In the middle of the drone's wing, a bracket under the rear of the panel holds two locating pegs. Its load has to reach the wing's main member without denting the skins. That is this rib's job.

Distances are behind the leading edge, heights from the chord line. The member's upright web has its rear face at 87.5. Its two strips, 18 mm wide, 1 mm thick and centred at 86, lie against the skins. The bracket is bonded below from 220 to 244. The skins' inner faces stand at about +24.8 and −8 at 126, +19.7 and −5.2 at 168, and +15 and −3.8 at 196. From there they run straight and meet near 280. Foam butts against both sides.

At 25 m/s the pegs are pushed up or down with 30 N, at 263 behind the leading edge. Six a year; keep it light.

The rib is a short beam, held by the web and both skins and loaded near its tail. I cut it by laser from 3 mm plywood, which bonds well to web, skins and foam.

It starts flat against the web's rear face and is notched above and below, so that the metal strips run past it uncut. Its edges stay just clear of the skins to leave room for filled adhesive. The tail stops about 8 mm short of the trailing edge, where the section is still some 1.7 mm high; further back it would be a feather edge.

Two slots lighten it, 54 × 18 and 34 × 8 mm. At the middle of the larger one about 32 mm of height remains, less the 18 mm slot. The moment there is 30 N × 0.13 m = 3.9 N m, so the wood sees about 9 MPa. At the notched front end, 30 N × 0.175 m on 32 mm of height gives about 10 MPa.

The worst places lie further back. Just ahead of the bracket, 30 N × 0.043 m on 13 mm of height gives 15 MPa. At the slots' rear ends only 4 to 6 mm of wood is left above and below, and the 30 N bends these bridges as well as pulling and pressing them: about 20 MPa in all. Birch plywood takes some 30 MPa along its face grain but only about 20 across it, so the rib must be birch, with the face grain running from web to tail.

The glued front end can't pass on the moment, as 10 MPa would tear the veneer off the web. It passes on the 30 N, and the moment goes through the rib's glued edges into the skins: 5.3 N m over twice the 3900 mm² within the rib's outline is 0.7 N per millimetre of edge, or 0.2 MPa on its 3 mm, which the glue holds.

The part in CadQuery (millimetres):

```python
"""Centre rib, lying flat: takes the bracket's load to the member. x runs forward from the leading edge, so that places behind it are negative; y runs up from the chord line"""

import math
import cadquery as cq

GLUE, FILLED = 0.05, 0.15  # bond lines: plain, and with filler against a formed skin
PLY = 3  # ribs, bulkheads and trays
SIDES = (1, -1)  # right, left
FOIL = [(0.0125, 0.020, -0.013), (0.03, 0.033, -0.019), (0.08, 0.057, -0.027), (0.17, 0.080, -0.033), (0.3, 0.094, -0.035),
        (0.45, 0.091, -0.031), (0.6, 0.073, -0.021), (0.7, 0.056, -0.016)]
CHORD = 280
SKIN, EDGE = 0.7, 0.75  # half the trailing edge
MEMBER_Y, CAP, CAP_W = -86, 1, 18  # the wing's main members; their metal strips are the caps


def lines(*points):
    return [cq.Edge.makeLine(a, b) for a, b in zip(points, points[1:])]


def foil_edges(chord, side, inset=0.0):
    """The upper (1) or lower (-1) face of a wing section, flat: a curve from the leading edge, then a line to the trailing edge."""
    line = [cq.Vector(0, 0), *(cq.Vector(-a * chord, (u if side > 0 else l) * chord) for a, u, l in FOIL),
            cq.Vector(-chord, side * EDGE)]
    knots, aft = [0.0, *(math.sqrt(a) + a for a, _, _ in FOIL)], (line[-1] - line[-2]).normalized()
    ends = [cq.Vector(0, side * 0.17 * chord), aft * (0.63 * chord)]
    curve = cq.Edge.makeSpline(line[:-1], tangents=ends, parameters=knots, scale=False)
    ways = [curve.tangentAt(k, mode="parameter") for k in knots] + [aft]
    points = [p + cq.Vector(-w.y, w.x) * (side * inset) for p, w in zip(line, ways)]
    points[-1] = points[-1] - aft * ((points[-1].x + chord) / aft.x)
    ends[0] = ends[0] * (1 - inset / (0.03 * chord))
    return (cq.Edge.makeSpline(points[:-1], tangents=ends, parameters=knots, scale=False),
            cq.Edge.makeLine(points[-2], points[-1]))


def foil_wire(chord, inset=0.0, keep=1.0):
    """A whole wing section, with this share of its straight rear part."""
    (upper, top), (lower, bottom) = (foil_edges(chord, side, inset) for side in SIDES)
    rear = lines(top.positionAt(0), top.positionAt(keep), bottom.positionAt(keep), bottom.positionAt(0))
    return cq.Wire.assembleEdges([upper, *rear, lower])


def foil_z(chord, side, y, inset=0.0):
    """Height of the curved part of a section's face at this place."""
    curve, _ = foil_edges(chord, side, inset)
    front, back = 0.0, 1.0
    for _ in range(24):
        middle = (front + back) / 2
        if curve.positionAt(middle).x < y:
            back = middle
        else:
            front = middle
    return curve.positionAt(back).y


def member_face(side):
    """Height of a centre cap's outer face: under the skin."""
    return side * min(side * foil_z(CHORD, side, MEMBER_Y + d * CAP_W / 2, SKIN + GLUE) for d in SIDES)


# What the centre caps take from a wing section
cap_seats = (
    cq.Workplane("XY")
    .pushPoints([(MEMBER_Y, member_face(side) + side * (5 - CAP - GLUE)) for side in SIDES])
    .rect(CAP_W + 0.6, 10)
    .extrude(PLY)
)

front = (
    cq.Workplane("XY")
    .center(MEMBER_Y - PLY / 2 - GLUE + 50, 0)
    .rect(100, 80)
    .extrude(PLY)
)

result = (
    cq.Workplane("XY")
    .add(foil_wire(CHORD, SKIN + FILLED, 0.9))
    .toPending()
    .extrude(PLY)
    .cut(front)
    .cut(cap_seats)
)

for at, size in (((-131, 8.5), (54, 18)), ((-190, 5.5), (34, 8))):
    result = result.cut(cq.Workplane("XY").center(*at).slot2D(*size).extrude(PLY))
```
